The electronics of a robot sit in a cast-iron box, and fitters reach them through an opening in its top. Design the lid.

With the opening's centre as datum, it measures 324 × 309 mm with 19 mm corner radii. Round it lies a machined flat rim, 374 × 359 mm outside, into which threads up to 14 mm deep can be cut. A rubber gasket, 1.5 mm thick and to be squeezed to 1.25 mm, lies on the rim.

Hose water falls on the lid and may stand there; none may get in. Turning parts of the robot pass 98 mm above the rim. The lid carries nothing. It is opened perhaps once a year, with hand tools. 500 are needed annually.

For a lid that carries no load, a flat sheet is enough: S235, laser cut and powder coated, since water stands on it. No press tool is needed. It is 6 mm thick, so that it presses the gasket evenly, as the sum below shows.

It measures 369 × 354 mm, so it overlaps the opening by over 22 mm on every side and stays just inside the rim's edge.

Tightness depends on even pressure on the gasket. Twelve M6 screws stand 11 mm inside the lid's edge, in the middle of the overlap: four along each 369 mm side and two more on each of the others. They are 110 to 116 mm apart, which is too far for 3 mm sheet. To squeeze solid rubber with a modulus of about 4 MPa by a sixth takes at least 0.67 MPa, or 15 N per mm of edge. Under that, the 22.5 mm strip over the gasket, if 3 mm thick, would bow 15 × 116⁴ / (384 × 210 000 × 51) = 0.66 mm between two screws. The sheet beside it helps, but the whole squeeze is only 0.25 mm, so the gasket would go slack midway and water could get in.

At 6 mm the bow falls to an eighth, 0.08 mm. That leaves 0.25 − 0.08 = 0.17 mm of squeeze midway, and the gasket stays squeezed all round. M6 × 16 screws reach 8.75 mm into the rim through it.

The holes are 7 mm, which lets all twelve screws start without forcing the lid. With screw heads it rises about 13 mm above the rim, far below the turning parts.

The model, in CadQuery:

```python
"""Hatch cover."""

import cadquery as cq


def grid(us, vs):
    return [(u, v) for u in us for v in vs]


def both(*values):
    return [s * v for v in values for s in (-1, 1)]


HATCH = (325, 310)
HATCH_THICK = 6  # thinner sheet bows between the screws, and the gasket goes slack
COVER_LAP, SCREW_LAP = 22, 11


def lap_screws(window, us, vs):
    """Screws round an opening: at its corners, and at us and vs along its sides."""
    u, v = window[0] / 2 + SCREW_LAP, window[1] / 2 + SCREW_LAP
    return grid([-u, *us, u], both(v)) + grid(both(u), vs)


HATCH_SCREWS = lap_screws(HATCH, both(58), both(55))

result = (
    cq.Workplane("XY")
    .box(HATCH[0] + 2 * COVER_LAP, HATCH[1] + 2 * COVER_LAP, HATCH_THICK, centered=(True, True, False))
    .edges("|Z")
    .fillet(12)
    .faces(">Z")
    .workplane(origin=(0, 0, 0))
    .pushPoints(HATCH_SCREWS)
    .hole(7)
)
```
